We need the small pulley for a shaker's belt drive. Heights are from the motor's mounting face, along its shaft.

The shaft is 5 mm across and ends at 20 mm. It has a flat 0.5 mm deep from 4 mm up to its end. The belt is flat, 6 mm wide and 1 mm thick, and its middle must run at 10.5 mm. It drives a crowned pulley of 119 mm at a reduction of 8 to 1.

The motor gives 50 mN m at up to 3,000 rpm, and each strand is tensioned to 14 N. Mounting screws reach up to 5.4 mm, 15 mm from the axis. A balance weight sweeps past 20 mm from the axis.

The pulley should find its height without a gauge, and come off again for service. 3,000 a year.

The ratio sets the track. Measured at the belt's middle, (119 + 1) / 8 = 15 mm, so the track is 14 mm across. It is 6.5 mm wide for the 6 mm belt, between shoulders of 18 mm that catch the belt if it wanders.

I turn it from aluminium bar, with bore and track cut in one chucking so that they run true. The bore is blind. Its floor rests on the shaft's end, 9.5 mm above the belt's middle, and that alone sets the height.

The upper shoulder is extended into a hub 8.5 mm long, which gives an M3 set screw 6.5 mm of wall to thread into. The screw presses on the flat 16.75 mm above the motor's face. The flat lies 2 mm from the axis, so at 50 mN m the screw resists about 0.05 / 0.002 = 25 N, and it loosens for service. The lower flange ends 6 mm above the motor's face, clear of the mounting screws.

CAD program (CadQuery, mm):

```python
"""Motor pulley. Its origin lies in the middle of the belt; the floor of its blind bore sits on the motor's shaft."""

import cadquery as cq

BASE_Z = 39
WEIGHT_Z = 56.5
BELT_DROP = 7
SHAFT_D = 5
SHAFT_L = 20
PINION_D = 14
FLANGE_D = 18
FLANGE_T = 1.2
PINION_HUB = 8.5
BELT_W = 6
TRACK = BELT_W + 0.5
BELT_Z = WEIGHT_Z - BELT_DROP
PINION_FLOOR, PINION_SCREW = BASE_Z + SHAFT_L - BELT_Z, TRACK / 2 + 3

bore = cq.Workplane("XY", origin=(0, 0, PINION_FLOOR)).circle(SHAFT_D / 2).extrude(-SHAFT_L)
screw = cq.Workplane("YZ", origin=(0, 0, PINION_SCREW)).circle(1.5).extrude(FLANGE_D)

pulley = (
    cq.Workplane("XY", origin=(0, 0, -TRACK / 2 - FLANGE_T))
    .circle(FLANGE_D / 2)
    .extrude(FLANGE_T)
    .faces(">Z")
    .workplane()
    .circle(PINION_D / 2)
    .extrude(TRACK)
    .faces(">Z")
    .workplane()
    .circle(FLANGE_D / 2)
    .extrude(PINION_HUB)
    .cut(bore)
    .cut(screw)
)

result = pulley
```
